In each pole of a contactor, a copper strip runs back along the base, turns up and returns forward as a deck for the fixed contact. This block supports the deck and holds two steel plates that carry the field for blowing out the arc.

Datum: y from the frame's centre line, rear positive; z from its top face.

- Strip, 16 wide: lower run's top at z 10, deck's underside at z 36.5. The bends behind begin at y -38.
- An M6 screw from below at y -50 enters 11.8 mm.
- Plates: inner faces 30.4 apart. An M5 screw from each side at y -44, z 29 enters 13.3 mm.
- The contact's M6 bolt may show 0.4 mm below the deck at y -45.
- The arc chute rests on top, beside the deck.
- The moving contact strikes at y -69 and presses with 31 N. Arcs burn nearby.
- The block must not carry flux between the plates.

Steel here would short the field between the plates, and a thermoplastic could soften so near the arc. GPO-3, a glass-polyester laminate, is non-magnetic, insulating and stiff, and it takes threads. The block is sawn from strip, then drilled and tapped.

Its width of 30.4 spaces the plates, and its height of 26.5 fills the space between the strip's two runs, so it backs the deck against the closing blow, which lands 13 mm ahead of the block. It reaches from y -56 to -38, where the strip starts to bend. The top stands out 7 mm each side of the deck as a rest for the chute.

The M6 thread is 15 deep from below, and the M5 thread runs right across, one hole for both plate screws. About 2.5 mm of laminate stays between them. A shallow 6.6 mm recess on top clears the contact bolt's tip.

The part in FreeCAD (millimetres):

```python
"""Pole block. Carries the pole plates, and backs the contact deck against the closing blow."""

import FreeCAD as App
import Part
from FreeCAD import Vector

CLEAR = {3: 3.4, 4: 4.5, 5: 5.5, 6: 6.6, 8: 9, 10: 11}  # clearance holes
BASE_T = 4
STRIP_T = 6
EYE = (-89, 22)  # axis of the blowout core
HORN_R = 17.5
DECK_MID = EYE[1] + HORN_R
DECK_Z = DECK_MID + STRIP_T / 2
CONTACT_BOLT_Y = -45
BLOCK_SCREW = (-44, 29)
BLOCK_Y, BLOCK_BOLT_Y, BLOCK_TAP, BLOCK_RELIEF = (-56, -38), -50, 15, 3
BLOCK_Z = BASE_T + STRIP_T
BLOCK_H = DECK_Z - STRIP_T - BLOCK_Z
PLATE_GAP = 30.4

block = Part.makeBox(PLATE_GAP, BLOCK_Y[1] - BLOCK_Y[0], BLOCK_H, Vector(-PLATE_GAP / 2, BLOCK_Y[0], BLOCK_Z))
holes = [
    Part.makeCylinder(6 / 2, BLOCK_TAP, Vector(0, BLOCK_BOLT_Y, BLOCK_Z)),
    # room for the contact bolt's tip
    Part.makeCylinder(CLEAR[6] / 2, BLOCK_RELIEF, Vector(0, CONTACT_BOLT_Y, BLOCK_Z + BLOCK_H - BLOCK_RELIEF)),
    Part.makeCylinder(5 / 2, 2 * PLATE_GAP, Vector(-PLATE_GAP, *BLOCK_SCREW), Vector(1, 0, 0)),
]

result = block.cut(holes)
Part.show(result)
```
